The last piece of a robot arm offers a standard face to the tools and sits on a force sensor.

- Tool side: ISO 9409-1-50-4-M6, that is 63 mm outside, four M6 on a 50 mm circle, a 31.5 mm recess and a 6 mm pin hole on the same circle. Take the pin hole as 0°; the threads start at 45°.
- Sensor side: a flat face, 77 mm across, with a 24 mm recess 3.5 mm deep. Four M4 threads, 9 mm deep, lie on a 46 mm circle from 22.5°. A 4 mm diamond pin at 67.5° on that circle stands out 6 mm.
- The two faces may be up to 20 mm apart.
- Load: up to 200 N and 30 N m in any direction, the sensor's limits.
- Tools are changed often. Dust and hosed water must not get through the middle.
- 40 a year.

Both screw patterns lie almost on the same circle, so they are told apart by angle: neighbouring holes are at least 22.5° apart, which leaves about 2.8 mm of metal between them.

The flange is 17 mm thick. Sensor screws M4 x 16 drop into counterbores 8 mm deep, clamp 9 mm and bite 7 mm, with their heads 4 mm below the tool face. The tool's M6 threads are 10 mm deep and end blind. A 30 N m moment pulls a sensor screw with about 4 x 30 / (4 x 0.046) = 650 N, which an M4 carries easily.

The recess is 6 mm deep and also blind, so solid metal closes the middle. But the four sensor screw holes and the sensor's pin hole run right through, and from them and from the rim water can creep along the sensor's face, past the pilot and into the hollow sensor. So the flange goes on with an unbroken ring of flange sealant on that face, between the pilot and the holes, where 8.7 mm of flat metal is free for it. A 23.96 mm pilot, 3 mm long, centres the flange on the sensor, and the pin clocks it.

7075-T6 keeps its threads through many tool changes better than a softer alloy. The part is turned from 65 mm bar, drilled and reamed.

The part in CadQuery (millimetres):

```python
"""Tool flange. ISO 9409-1-50-4-M6. Its recess is blind, and with flange sealant on the sensor's face it closes the end of the arm."""

import cadquery as cq

SLIP = 0.04  # off the diameter of a turned pilot
PIN_SLIP = 0.02  # on the diameter of the reamed hole that a dowel slides into
LEAD = 0.6  # lead-in chamfer
PITCH = {3: 0.5, 4: 0.7, 5: 0.8, 6: 1, 8: 1.25, 10: 1.5, 12: 1.75}
TAP_DRILL = {3: 2.5, 4: 3.3, 5: 4.2, 6: 5, 8: 6.8, 10: 8.5, 12: 10.2}
CLEAR = {3: 3.4, 4: 4.5, 5: 5.5, 6: 6.6, 8: 9, 10: 11, 12: 13.5}
COUNTERBORE = {3: 6.2, 4: 7.6, 5: 9.2, 6: 10.6, 8: 14}
FLANGE_REACH = 143  # axis 5 to the tool flange
BARREL = 68
FLANGE_Z = FLANGE_REACH - BARREL  # the tool flange's face, from the last gear case
SENSOR_TOP = 58
SENSOR_PCD = 46
FLANGE_D, FLANGE_PCD, FLANGE_RECESS, RECESS_DEPTH, FLANGE_PIN = 63, 50, 31.5, 6, 6  # ISO 9409-1-50-4-M6
PIN_DEPTH = 8
SENSOR_PILOT, LOCATING_PIN = (24, 3), (4, 12)

pilot, h = (SENSOR_PILOT[0] - SLIP) / 2, SENSOR_PILOT[1]
spigot = (
    cq.Workplane("XY", origin=(0, 0, SENSOR_TOP - h))
    .circle(pilot)
    .extrude(h)
    .faces("<Z").edges().chamfer(0.4)
)

flange = (
    cq.Workplane("XY", origin=(0, 0, SENSOR_TOP))
    .circle(FLANGE_D / 2)
    .extrude(FLANGE_Z - SENSOR_TOP)
    .faces(">Z").workplane(origin=(0, 0, 0))
    .circle(FLANGE_RECESS / 2)
    .cutBlind(-RECESS_DEPTH)
    .faces("<Z or >Z").edges().chamfer(LEAD)
    .union(spigot)
)

# Blind threads, with the tap drill's run-on.
flange = (
    flange.faces(">Z").workplane(origin=(0, 0, 0))
    .polarArray(FLANGE_PCD / 2, 45, 360, 4)
    .cboreHole(TAP_DRILL[6], 6, 10, depth=10 + 3 * PITCH[6])
)

# Sensor screws
flange = (
    flange.faces(">Z").workplane(origin=(0, 0, 0))
    .polarArray(SENSOR_PCD / 2, 22.5, 360, 4)
    .cboreHole(CLEAR[4], COUNTERBORE[4], 8)
)

# Flange dowel and sensor pin
flange = (
    flange.faces(">Z").workplane(origin=(0, 0, 0))
    .pushPoints([(FLANGE_PCD / 2, 0)])
    .hole(FLANGE_PIN, PIN_DEPTH)
    .faces(">Z").workplane(origin=(0, 0, 0))
    .polarArray(SENSOR_PCD / 2, 67.5, 360, 1)
    .hole(LOCATING_PIN[0] + PIN_SLIP)
)

result = flange
```
